Design the piece that joins a robot's shoulder joint to its upper arm tube. Take the joint's axis and the outer face of its 50 × 80 × 13 output bearing as datums. A fixed ring of Ø96 stands 6 mm proud of that face and holds a lip seal for a Ø58 land; the joint's barrel behind it is Ø96 too, but widens to Ø116 from 32 mm behind the bearing's face. A flange inside the bearing ends 2 mm short of that face and is pulled up by eight M5 screws at 7.5 kN each, with four Ø5 dowels, all on Ø40. The arm tube, Ø48 with a 40 mm bore, begins 70 mm from the axis, and its centre line lies 4.5 mm behind the bearing's face. Two Ø3.6 cables come out along the axis and must reach the tube under cover. The joint peaks at 370 N·m, outdoors. Fifty are made a year.

The tube's centre line lies beside the barrel while the joint's face is in front of it, so the hub is a cranked piece: a disc of Ø80 × 13.5 mm over the joint, and a collar that reaches back to the tube. It is relieved to a 49.5 mm radius, which clears the barrel by 1.5 mm. The collar is Ø52 and reaches 30.5 mm behind the bearing's face, so it stops 1.5 mm short of the barrel's Ø116 part.

I mill it from 7075. Each M5 head presses 7.5 kN on 33 mm², which is 227 MPa and too near the yield of 6061. The heads are sunk 16 mm, onto a 6.2 mm web. The dowel holes are reamed together with the flange.

The tube slides onto a spigot of Ø39.7 × 40 mm with a 28 mm bore. At 370 N·m its root sees 370,000 / 4,620 = 80 MPa. Cross threads take M5 screws through the tube.

An 11 mm channel in the outer face leads the cables from the axis into the spigot's bore. It is open, so the cables can be laid in, and five M3 threads hold a cover over it.

CAD program (CadQuery, mm):

```python
"""Shoulder hub. The joint's axis is Z, and the arm tube runs along +Y. The bearing's outer face is z = -45, and outward is -Z."""

from math import sqrt
import cadquery as cq

PITCH = {3: 0.5}
TAP_DRILL = {3: 2.5}
CLEAR = {5: 5.5}
LEAD_IN = 0.5
SLIP = 0.04  # off the diameter of a pilot
TUBE_PLAY = 0.3  # off the diameter of a spigot in a tube's bore as drawn
CORNER = 6.5  # inside corners, for a 12 mm cutter
BEARING, BEARING_Z = (50, 80, 13), -32
SEAL = (58, 68, 5)
BARREL = 96
BOSS_PCD, BOSS_M, BOSS_HEAD = 40, 5, -49.5
DOWEL = (5, 30)
RETAINER_T = 6
HUB_PILOT = 1.7
ROTOR_BORE = 13
TUBE_1 = (48, 4)
SPIGOT_BORE, SPIGOT_L = 28, 40
HUB_T, HUB_R, HUB_LINK_OVER, HUB_COLLAR, HUB_REACH = 13.5, 40, 11.5, 26, 70
HUB_CHANNEL = 11
HUB_COVER_SCREWS = [(0, -29.5), (-29.5, 0), (29.5, 0), (-10.5, 62), (10.5, 62)]


def output_boss(face, front):
    """What a driven link has in the output bearing."""
    pilot, seal, top = (BEARING[0] - SLIP) / 2, SEAL[0] / 2, front + HUB_PILOT
    return (
        cq.Workplane("XZ")
        .polyline([
            (0, face),
            (seal, face),
            (seal, front - LEAD_IN),
            (seal - LEAD_IN, front),
            (pilot, front),
            (pilot, top - LEAD_IN),
            (pilot - LEAD_IN, top),
            (0, top),
        ])
        .close()
        .revolve(360, (0, 0), (0, 1))
    )


def tube_spigot(hub, link, depth, m):
    """The stub that a tube is screwed on, and the cable way under it."""
    d = TUBE_1[0] - 2 * TUBE_1[1] - TUBE_PLAY
    stub = (
        cq.Workplane("XZ", origin=(0, HUB_REACH, link))
        .circle(d / 2)
        .extrude(-SPIGOT_L)
        .faces(">Y")
        .edges()
        .chamfer(LEAD_IN)
    )
    bore = (
        cq.Workplane("XZ", origin=(0, HUB_REACH + SPIGOT_L, link))
        .circle(SPIGOT_BORE / 2)
        .extrude(SPIGOT_L + depth)
    )
    cross_screws = (
        cq.Workplane("YZ", origin=(0, HUB_REACH + SPIGOT_L / 2, link))
        .circle(m / 2)
        .extrude(TUBE_1[0] / 2, both=True)
    )
    return hub.union(stub).cut(bore).cut(cross_screws)


def make_shoulder_hub():
    front = BEARING_Z - BEARING[2]
    face, half, clear = front - RETAINER_T - 1, HUB_COLLAR, BARREL / 2 + 1.5
    back, link, neck = face - HUB_T, face + HUB_LINK_OVER, sqrt(HUB_R ** 2 - half ** 2)
    under = cq.Workplane("XY", origin=(0, 0, back))

    collar = (
        cq.Workplane("XZ", origin=(0, HUB_REACH, 0))
        .moveTo(-half, face)
        .lineTo(half, face)
        .lineTo(half, link)
        .threePointArc((0, link + half), (-half, link))
        .close()
        .extrude(HUB_REACH - neck)
        .cut(cq.Workplane("XY", origin=(0, 0, face)).circle(clear).extrude(-face))
    )
    plate = (
        under.circle(HUB_R).extrude(HUB_T)
        .union(under.center(0, HUB_REACH / 2).rect(2 * half, HUB_REACH).extrude(HUB_T))
        .edges("|Z")
        .edges(cq.selectors.BoxSelector((-half - 1, neck - 1, back - 1), (half + 1, neck + 1, face + 1)))
        .fillet(2 * CORNER)
    )
    hub = plate.union(collar).union(output_boss(face, front))
    hub = tube_spigot(hub, link, HUB_REACH - clear - 3.5, 5)

    hub = (
        hub
        .cut(under.circle((BOSS_PCD + 10) / 2).extrude(BOSS_HEAD - back))
        .cut(under.circle(ROTOR_BORE / 2).extrude(-back))
        .cut(under.polarArray(BOSS_PCD / 2, 22.5, 360, 8).circle(CLEAR[BOSS_M] / 2).extrude(-back))
        .cut(under.polarArray(BOSS_PCD / 2, 45, 360, 4).circle(DOWEL[0] / 2).extrude(-back))
    )

    end = HUB_REACH - 10
    for start, top in [(0, face - 3), (clear + 9, link - 5)]:
        channel = (
            under.center(0, (start + end) / 2)
            .slot2D(end - start + HUB_CHANNEL, HUB_CHANNEL, 90)
            .extrude(top - back)
        )
        hub = hub.cut(channel)

    return (
        hub
        .cut(under.pushPoints(HUB_COVER_SCREWS).circle(3 / 2).extrude(6))
        .cut(under.pushPoints(HUB_COVER_SCREWS).circle(TAP_DRILL[3] / 2).extrude(6 + 2.5 * PITCH[3]))
    )


result = make_shoulder_hub()
```
